A small driven wheel for a toy robot takes a soft tyre and is pressed onto a steel axle. Two are fitted in each robot, so 200,000 are needed a year. Lengths are in mm outward from the middle of the axle.

- Axle: 2.0 across and knurled, from 9.85 to its end at 14.8.
- Bearing: its outer face is at 9.6 and must not rub on the wheel's rim.
- Tyre: 20 outside, 14.8 bore, 5 wide, with a groove 0.4 deep round the middle of its bore. It lies from 10.7 to 15.7 and must not creep off sideways.
- The housing's wall curves round the wheel, 18.9 from the upright axis through the axle's middle.
- Torque up to 61 mN m when stalled; weight 1.7 N.
- Hard indoor floors, grease from the bearing.

Polypropylene suits a hub that stays stretched on a knurled axle: it is tough, grease doesn't harm it, and it is cheap. The wheel is moulded in two plates that part at the rim's middle.

The rim is 15.2 mm across, so the tyre is stretched by 0.2 mm on the radius. A bead 0.4 mm high round the middle fits the tyre's groove and keeps it from walking off.

The bore is 1.94 mm and blind, with a 0.9 mm floor. The axle stops on that floor, which sets the wheel's place without a gauge and covers the axle's end. A hub 4.6 mm across stands 0.85 mm inward of the rim, so only this small face can touch the bearing.

Between hub and rim the wheel is hollowed to a 1.4 mm web, and the rim is about 1.4 mm thick. Even walls cool evenly and keep the rim round.

CAD program (CadQuery, mm):

```python
"""Wheel. z points outward along the axle, from the hub's inner end, which lies 9.85 from the axle's middle."""

import cadquery as cq

LEAD_IN = 0.3  # chamfer at the mouth of the bore
HUB_R = 7.6
WHEEL_W = 5
SHAFT_D = 2
HUB_L, BEAD = 0.85, 0.4  # a bead round the rim keeps the tyre on
PRESS = 0.06
HUB_D = 4.6
PRESS_BORE = SHAFT_D - PRESS
BLIND_END = 0.9


def turned(points):
    """A profile of (radius, z), turned about z."""
    return cq.Workplane("XZ").polyline(points).close().revolve(360, (0, 0, 0), (0, 1, 0))


def bead(radius, middle):
    return [(radius, middle - 1), (radius + BEAD, middle - 0.5), (radius + BEAD, middle + 0.5), (radius, middle + 1)]


start, end = HUB_L, HUB_L + WHEEL_W
wheel = turned([(0, 0), (HUB_D / 2, 0), (HUB_D / 2 + 0.05, start), (HUB_R - 0.05, start), *bead(HUB_R, start + WHEEL_W / 2), (HUB_R - 0.05, end - 0.4), (HUB_R - 0.4, end), (HUB_R - 1.35, end), (HUB_R - 1.45, start + 1.4),
                (HUB_D / 2 + 0.1, start + 1.4), (HUB_D / 2, end), (0, end)])
wheel = wheel.cut(cq.Workplane("XY").circle(PRESS_BORE / 2).extrude(end - BLIND_END))
wheel = wheel.faces("<Z").edges(cq.selectors.RadiusNthSelector(0)).chamfer(LEAD_IN)

result = wheel
```
